One arm of a quadcopter is carried inside the body by this part, which bridges two blocks with 25.2 mm bores. Measured from its inner end, the first block covers 0 to 6 mm and the second 64.5 to 70.5 mm, where a shoulder stops it. Three 3.4 mm motor wires come up from below at about 31 mm and leave through the outer end; they are pulled through one at a time with plugs 7.9 mm square. In a hard landing the inner block pushes back with 0.92 kN, so bending grows to 60 N m at the outer one; 240 are needed a year.

Bending and a way in for the wires pull against each other here. Stock 6061-T6 tube, 25 mm outside and 22 mm inside, is sawn to 70.5 mm and fits the bores with a glue gap of 0.1 mm a side.

The wires enter through a slot in the lower wall only, 32 mm long and 16 mm wide, which passes a 7.9 mm plug at an angle. Its centre lies 39 mm from the inner end, so whole tube remains on both sides before the blocks.

The slot makes the weakest section. Where its full width ends, 47 mm along, bending is about 41 N m, and the cut edge sees about 144 MPa against a yield of 276 MPa. The slot's ends are full radii, so there is no sharp corner to start a crack.

CAD program (build123d, mm):

```python
"""Root tube."""

from build123d import *

TUBE_D = 25
TUBE_BORE = 22
INNER_AT = 200
FLANGE_AT = 269.5
INNER_T = 6
SHOULDER = 2
ROOT_FROM, ROOT_TO = INNER_AT - INNER_T / 2, FLANGE_AT - SHOULDER
WIRE_SLOT_AT, WIRE_SLOT = 236, (32, 16)  # under the root tube


def pinned_tube(length, bore, pins):
    """A tube along X. pins: place, side (1 on top, -1 underneath) and diameter of the holes in its wall."""
    with BuildPart() as tube:
        with BuildSketch(Plane.YZ):
            Circle(TUBE_D / 2)
            Circle(bore / 2, mode=Mode.SUBTRACT)
        extrude(amount=length)
        for x, side, d in pins:
            with Locations((x, 0, side * TUBE_D / 2)):
                Cylinder(d / 2, TUBE_D, mode=Mode.SUBTRACT)
    return tube.part


plain = pinned_tube(ROOT_TO - ROOT_FROM, TUBE_BORE, [])
with BuildPart() as tube:
    add(plain)
    with BuildSketch():
        with Locations((WIRE_SLOT_AT - ROOT_FROM, 0)):
            SlotOverall(*WIRE_SLOT)
    extrude(amount=-TUBE_D, mode=Mode.SUBTRACT)

result = tube.part
```
